Please design a hollow pivot shaft. One carries an X-ray detector, a second the tube head; 240 a year. Datum: the rear face of the plate that it carries; sizes run back.

The plate has a 26 mm centring bore and four holes for M8 screws on a 47 mm circle. Two 6007 bearings (35 × 62 × 14) have their front faces at 26 and 234.5, with a loose spacer between their inner rings. Their housing starts 1.5 mm behind the plate, and is bored to 62 mm from there to the front bearing. Behind them a wheel with a 35 mm bore and a 10 mm keyway, in line with one of the plate's four holes, fills 248.5 to 279.5. An 8 mm M35 × 1.5 nut clamps the whole row.

Six cables, 18 mm across as a bundle, pass through the detector's shaft. In the tube head's, a 20 mm stub enters from the rear as far as 244.5, held by a 6 mm cross pin at 256.5.

Worst load: 265 N at 270 mm and 250 N at 550 mm in front of the plate, and 80 N m of torque.

The worst bending is at the front bearing, 33 mm behind the plate: 265 × 0.303 + 250 × 0.583 = 226 N m. With a 19.5 mm bore for the cables, the 35 mm shaft sees 59 MPa there, comfortable for C45.

At the front a collar, 60 mm across and 24 long, takes four M8 threads 20 deep, and a 4 mm spigot centres the plate. A 42 mm step behind the collar meets only the bearing's inner ring. The front seat is 0.01 mm over size, so that bearing grips; the rest is drawn as 34.98 mm, for spacer, rear bearing and wheel to slide on. A 6007's bore may be 0.012 mm under size and would bind on a plain 35 mm, so this length is turned to between 34.970 and 34.985 mm, which leaves that bearing at least 0.003 mm of play.

The shaft is turned and drilled from both ends. Both seats and the thread are cut in one chucking, so they run true to each other. A keyway 25 mm long drives the wheel. The rear 46 mm are bored to 20 mm for the stub, with the pin's hole across. Every shaft gets both, so one part serves both places.

The model, in CadQuery:

```python
"""Neck shaft."""

import cadquery as cq

LEAD_IN = 0.5  # chamfer on the spigot, the collar's front edge and the bore's two ends

NECK_L = 243
BALL_BORE = 35
SLIDE_SEAT = BALL_BORE - 0.02  # the rear bearing slides on it; turned to 34.970 to 34.985
BALL_W = 14
NECK_GAP = 1.5
SPIGOT_L = 4
SHAFT_COLLAR, SHAFT_COLLAR_L, SHAFT_PILOT, SHAFT_BORE = 60, 24, 26, 19.5
SHAFT_SCREWS = 47  # pitch circle of the four screws
FRONT_SEAT, WHEEL_HUB_L, WHEEL_W, LOCK_L, NECK_KEY = SHAFT_COLLAR_L + 2, 16, 15, 8, 25
WHEEL_Z = NECK_GAP + NECK_L + SPIGOT_L  # along the shaft, from the plate that it carries
LOCK_Z = WHEEL_Z + WHEEL_HUB_L + WHEEL_W
NECK_KEY_Z = (WHEEL_Z + LOCK_Z) / 2 - 1
NECK_KEY_W, NECK_KEY_H, NECK_KEY_SUNK = 10, 8, 5  # DIN 6885 A
CROSS_PIN_D = 6
CROSS_PIN_Z = WHEEL_Z + WHEEL_HUB_L / 2
STUB_D, STUB_SEAT_L = 20, 46  # the bored seat of the tube head's stub

end = LOCK_Z + LOCK_L + 1.5
pilot_r = (SHAFT_PILOT - 0.04) / 2
collar_r = SHAFT_COLLAR / 2
front_r = (BALL_BORE + 0.01) / 2
slide_r = SLIDE_SEAT / 2
bore_r = SHAFT_BORE / 2
stub_r = STUB_D / 2

# The half section of the turned piece: up the outside, then down the bore
half = [
    (bore_r + LEAD_IN, -SPIGOT_L),
    (pilot_r - LEAD_IN, -SPIGOT_L),
    (pilot_r, -SPIGOT_L + LEAD_IN),
    (pilot_r, 0),
    (collar_r - LEAD_IN, 0),
    (collar_r, LEAD_IN),
    (collar_r, SHAFT_COLLAR_L),
    (21, SHAFT_COLLAR_L),
    (21, FRONT_SEAT),
    (front_r, FRONT_SEAT),
    (front_r, FRONT_SEAT + BALL_W + 2),
    (slide_r, FRONT_SEAT + BALL_W + 2),
    (slide_r, end - 1),
    (slide_r - 1, end),
    (stub_r + LEAD_IN, end),
    (stub_r, end - LEAD_IN),
    (stub_r, end - STUB_SEAT_L),
    (bore_r, end - STUB_SEAT_L),
    (bore_r, -SPIGOT_L + LEAD_IN),
]
shaft = cq.Workplane("XZ").polyline(half).close().revolve(360, (0, 0, 0), (0, 1, 0))

# A key's seat, sketched on its floor, on the +x side of the shaft
keyway = (
    cq.Workplane(cq.Plane((BALL_BORE / 2 - NECK_KEY_SUNK, 0, NECK_KEY_Z), xDir=(0, 0, 1), normal=(1, 0, 0)))
    .slot2D(NECK_KEY, NECK_KEY_W)
    .extrude(NECK_KEY_H)
)

screws = cq.Workplane("XY").polarArray(SHAFT_SCREWS / 2, 0, 360, 4).circle(4).extrude(20)

cross_pin = (
    cq.Workplane("XZ", origin=(0, 0, CROSS_PIN_Z))
    .circle(CROSS_PIN_D / 2 + 0.01)
    .extrude(BALL_BORE, both=True)
)

result = shaft.cut(keyway).cut(screws).cut(cross_pin)
```
